A hollow cross beam has a Ø110 hand hole in its underside, and a small cable distributor sits inside. We need the cover for that hole, 40 a year.

1. Datum is the hole's centre. The beam has M5 threads at (±54, ±54).
2. The beam is 160 mm wide with 12 mm corner radii, and the cover must lie flat.
3. The distributor is 44 × 90 × 24 mm, weighs 110 g and has M5 threads at (0, ±38) in its base.
4. A technician working from below should get the distributor out with the cover, without reaching into the beam.
5. Indoor use, dusty halls.

Bolting the distributor to the cover itself answers the service need: four screws out, and both come down together. Its 100 mm diagonal passes the 110 mm hole.

The beam's flat is 160 − 2 × 12 = 136 mm wide, so a 130 mm square lies fully on it and overlaps the hole by 10 mm at the narrowest place. I use 2 mm DC01 sheet, which carries 110 g easily, laser-cut with R10 corners and powder-coated.

All six holes are Ø5.5 clearance holes for M5: four at the corners into the beam, two on the centre line into the distributor's base. Nothing is bent or tapped, and the cover fits after half a turn too.

The model, in CadQuery:

```python
"""Box hatch."""

import cadquery as cq

SIDES = (1, -1)


def grid(x, y, about=(0, 0)):
    return [(about[0] + i * x, about[1] + j * y) for i in SIDES for j in SIDES]


CLEAR = {3: 3.4, 4: 4.5, 5: 5.5, 6: 6.6, 8: 9, 10: 11, 12: 13.5, 16: 17.5}  # ISO 273 medium
COVER_T = 2
HATCH = 130
HATCH_SCREWS = grid(54, 54)
BOX_SCREWS = [(0, 38), (0, -38)]

screws = HATCH_SCREWS + BOX_SCREWS

result = (
    cq.Workplane("XY")
    .rect(HATCH, HATCH)
    .extrude(COVER_T)
    .edges("|Z")
    .fillet(10)
    .faces(">Z")
    .workplane(origin=(0, 0, COVER_T))
    .pushPoints(screws)
    .hole(CLEAR[5])
)
```
